- Riders climb by this step from the ground to a cockpit floor parked 590 mm up. It should split the climb about evenly.
- It bears 1,200 N anywhere on the tread.
- Datum: the machine's axis, with distances outward along a base spoke.
- Outer support: a steel plate whose top is 20 above ground, reaching 1,075 out and about 400 wide there.
- Inner support: the box spoke, 120 wide, top at 70, ending 800 out. A cabinet wall stands at 452.
- Two machine legs rise beside it and swing in use. At tread height, between 870 and 970 out, keep everything within 100 of the centreline. Elsewhere 130 is free. The legs' fixed feet stand on the outer plate, as far as 1,067 out.
- Both supports are steel and can be welded to. Indoors, 100 a year.

One bent strip makes tread and both supports, with no joint in the tread. Its top is at 290, which leaves 300 to the cockpit floor. The outer wall drops to the plate at 1,073 out, just past the legs' feet, the inner one to the spoke at 502, and both are welded. The outer wall's inner face lies at 1,067, right against the feet, and a plain lower edge would leave no room for the weld bead of some 5 round them. So the edge has two notches, 50 wide and 10 high, centred 74 to each side of the centreline, where the feet come nearest. The feet are welded before the step is put on, and 146 of the edge's 246 is left for its own weld.

The strip is 246 wide. Bays in both edges narrow it to 182 where the legs swing, with corners of R40 so that no sharp notch sits in the loaded tread.

A foot at the bay is the worst case. Taken as a simple beam over 571 mm, 1,200 N gives 159 N m; on 182 x 6 that is 159,000 / 1,092 mm³ = 145 MPa. S355 leaves a good reserve for people who jump.

It is laser cut and bent twice on a radius tool. The inside radius of 24 suits this thick, strong sheet and gives shins a round edge.

On smooth plate a shoe can slip, so the tread has anti-slip tape, 150 wide and 500 long, stuck along its middle after painting. It fits the 511 of flat between the bends, and leaves 16 on each side at the bays. Worn tape is replaced.

The part in build123d (millimetres):

```python
"""Step."""

from math import radians, tan
from build123d import *

BASE_Z = 20
SPOKE_H = 50
STEP_HALF, STEP_IN, STEP_OUT, STEP_TOP, STEP_T, STEP_R = 123, 502, 1073, 290, 6, 24
STEP_BAY, STEP_WAIST = (825, 865, 975, 1015), 91  # the legs swing into these bays
STEP_NOTCH = (49, 99, 10)  # from, to, height: room in the outer wall for the weld beads round the legs' feet


def tand(a):
    return tan(radians(a))


def flat(points):
    """A flat face through points (x, y, z) or (x, y, z, corner radius)."""
    face = Face(Wire.make_polygon([p[:3] for p in points]))
    for p in points:
        if len(p) > 3:
            face = face.fillet_2d(p[3], [min(face.vertices(), key=lambda v: (Vector(v) - Vector(p[:3])).length)])
    return face


def folded(t, r, metal, *panels):
    """Bent sheet, t thick with inside radius r. Each panel is an outline on one face of the sheet, and hangs by its
    first two points on an edge of an earlier panel; the first panel's metal lies toward `metal`."""
    panels = [[tuple(p) for p in panel] for panel in panels]
    outlines, faces = [[Vector(p[:3]) for p in panel] for panel in panels], [flat(panel) for panel in panels]
    normals = [faces[0].normal_at() * (1 if faces[0].normal_at().dot(Vector(metal)) > 0 else -1)]
    bends = []
    for child, (a, b, *_) in enumerate(outlines[1:], 1):
        along, length = (b - a).normalized(), (b - a).length
        parent, ends = next((k, sorted((q - a).dot(along) for q in (p, n))) for k in range(child)
                            for p, n in zip(outlines[k], outlines[k][1:] + outlines[k][:1])
                            if max((q - a).cross(along).length for q in (p, n)) < 1e-3
                            and ((a + b) / 2 - p).dot((a + b) / 2 - n) < 0)
        inward = [next(v for v in (s * faces[k].normal_at().cross(along) for s in (1, -1)) if faces[k].is_inside((a + b) / 2 + v * 0.5))
                  for k in (parent, child)]
        angle = 180 - inward[0].get_angle(inward[1])
        axis = inward[1].cross(inward[0]).normalized()
        normals.append(normals[parent].rotate(Axis((0, 0, 0), axis), angle))
        outside = normals[parent].dot(inward[1]) > 0
        setback = (r + t * outside) * tand(angle / 2)

        def strip(side, low, high, depth):
            return Face(Wire.make_polygon([a + along * s + side * w for s, w in ((low, -1), (high, -1), (high, depth), (low, depth))]))

        reach, cuts = 6 * setback + 12, []
        low, high = ends[0] - reach, ends[1] + reach
        if ends[0] < -reach:  # a flange that ends inside the edge gets a relief
            low, cuts = -1.5 * t, cuts + [strip(inward[0], -1.5 * t, 0, setback + t)]
        if ends[1] > length + reach:
            high, cuts = length + 1.5 * t, cuts + [strip(inward[0], length, length + 1.5 * t, setback + t)]
        faces[parent] = faces[parent].cut(strip(inward[0], low, high, setback), *cuts).faces()[0]
        faces[child] = faces[child].cut(strip(inward[1], -reach, length + reach, setback)).faces()[0]
        bends.append((parent, child, a, along, inward, axis, angle, setback, outside))
    solids = [Solid.extrude(face, normal * t) for face, normal in zip(faces, normals)]
    for parent, child, a, along, inward, axis, angle, setback, outside in bends:
        spans = [max((sorted((Vector(v) - a).dot(along) for v in e.vertices()) for e in faces[k].edges()
                      if all((Vector(v) - a - side * setback).cross(along).length < 1e-3 for v in e.vertices())), key=lambda s: s[-1] - s[0])
                 for k, side in zip((parent, child), inward)]
        start, normal = a + inward[0] * setback, normals[parent]
        low, high = start + along * max(s[0] for s in spans), start + along * min(s[-1] for s in spans)
        edge = Face(Wire.make_polygon([low, high, high + normal * t, low + normal * t]))
        solids.append(Solid.revolve(edge, angle, Axis(start + normal * (r + t if outside else -r), axis)))
    return solids[0].fuse(*solids[1:], tol=1e-4).clean()


DOWN = Vector(0, 0, -1)
SIDES = (-1, 1)
SPOKE_TOP = BASE_Z + SPOKE_H

def edge(y, z):
    return [(-STEP_HALF, -y, z), (STEP_HALF, -y, z)]

with BuildPart() as step:
    add(folded(STEP_T, STEP_R, DOWN, edge(STEP_OUT, STEP_TOP) + edge(STEP_IN, STEP_TOP)[::-1],
               edge(STEP_OUT, STEP_TOP) + edge(STEP_OUT, BASE_Z)[::-1], edge(STEP_IN, STEP_TOP) + edge(STEP_IN, SPOKE_TOP)[::-1]))
    bay = ((STEP_HALF + 1,), (STEP_WAIST, 40), (STEP_WAIST, 40), (STEP_HALF + 1,))
    near, far, high = STEP_NOTCH
    notch = ((near, BASE_Z - 1), (near, BASE_Z + high, 4), (far, BASE_Z + high, 4), (far, BASE_Z - 1))
    for s in SIDES:
        extrude(flat([(s * x, -y, STEP_TOP, *r) for y, (x, *r) in zip(STEP_BAY, bay)]), STEP_T, DOWN, mode=Mode.SUBTRACT)
        extrude(flat([(s * x, -STEP_OUT, z, *r) for x, z, *r in notch]), STEP_T, (0, 1, 0), mode=Mode.SUBTRACT)

result = step.part  # its tread gets anti-slip tape, 150 x 500, after painting
```
